An ultrasonic welding station keeps its open 230 V terminals in one open-fronted steel box. This part closes the front.
- The box is 308 mm wide and 345 mm high outside, with 2 mm walls. It stands on a floor sheet, level with its lower edge.
- Four earthed spacers with M4 threads end flush with the box's rim, 144 mm to each side of its centre and 147 mm above and below it.
- The nearest unit is the mains inlet. It stands on the floor sheet, in a notch in the box's floor that is open to the front; its case lies 15 mm behind the rim and its fixing ear 3 mm. No finger may reach in, and opening must take a tool.
- The units' heat has to leave without a fan of the box's own.
- If the part is metal, it must be earthed through its fixings.
- Dry cabinet, up to 35 °C outside it; 200 a year.

The job is a flat cover that stops fingers, passes air and carries earth. I laser-cut it from 2 mm DC01 sheet, with no folds, because the box's own walls give the depth. Zinc plating keeps the metal under the screw heads conductive, where paint would insulate it.

The lid is 308 × 343 mm. Its lower edge stops 2 mm above the floor sheet, so it lies flat on the rim without standing on the floor. At the notch for the mains inlet this leaves a slit 2 mm high, too narrow for a finger. Four 4.5 mm holes match the spacers.

Warm air rises, so the vents lie in two groups, three rows low and three rows high, with three slots in each row. Each slot is 70 × 4 mm. The nine in a group open about 25 cm². A finger does not pass a 4 mm slot, so no mesh is needed behind them. The slots are cut in the same laser run as the outline.

CAD program (CadQuery, mm):

```python
"""Control lid; its vents are too narrow for a finger.

x runs across and y upward from the middle of the box, 1 mm below the lid's own; z runs outward from the rim.
The heights in the constants count from the ground under the machine; the floor sheet's top is at 110.
"""

from itertools import product as combinations
import cadquery as cq


def pair(half, about=0):
    return (about - half, about + half)


CLEARANCE = {3: 3.4, 4: 4.5, 5: 5.5, 6: 6.6, 8: 9, 16: 17.5}
FRAME_Z = 108
THICK_SHEET = 2
FLOOR_TOP = FRAME_Z + THICK_SHEET
CONTROL_SIZE = (308, 345)
CONTROL_Z = FLOOR_TOP + CONTROL_SIZE[1] / 2
LID_SCREWS, LID_GAP, LID_VENT, LID_VENTS = (pair(144), pair(147, CONTROL_Z)), 2, (70, 4), ((-85, 0, 85), (150, 162, 174, 392, 404, 416))


(w, h), (length, width) = CONTROL_SIZE, LID_VENT

lid = (
    cq.Workplane("XY")
    .box(w, h - LID_GAP, THICK_SHEET, centered=(True, True, False))
    .edges("|Z")
    .fillet(2)
    .translate((0, LID_GAP / 2, 0))
)

screws = (
    cq.Workplane("XY")
    .pushPoints([(y, z - CONTROL_Z) for y, z in combinations(*LID_SCREWS)])
    .circle(CLEARANCE[4] / 2)
    .extrude(THICK_SHEET)
)

vents = (
    cq.Workplane("XY")
    .pushPoints([(y, z - CONTROL_Z) for y, z in combinations(*LID_VENTS)])
    .box(length, width, THICK_SHEET, centered=(True, True, False))
    .edges("|Z")
    .fillet(width / 2 - 0.001)
)

result = lid.cut(screws).cut(vents)
```
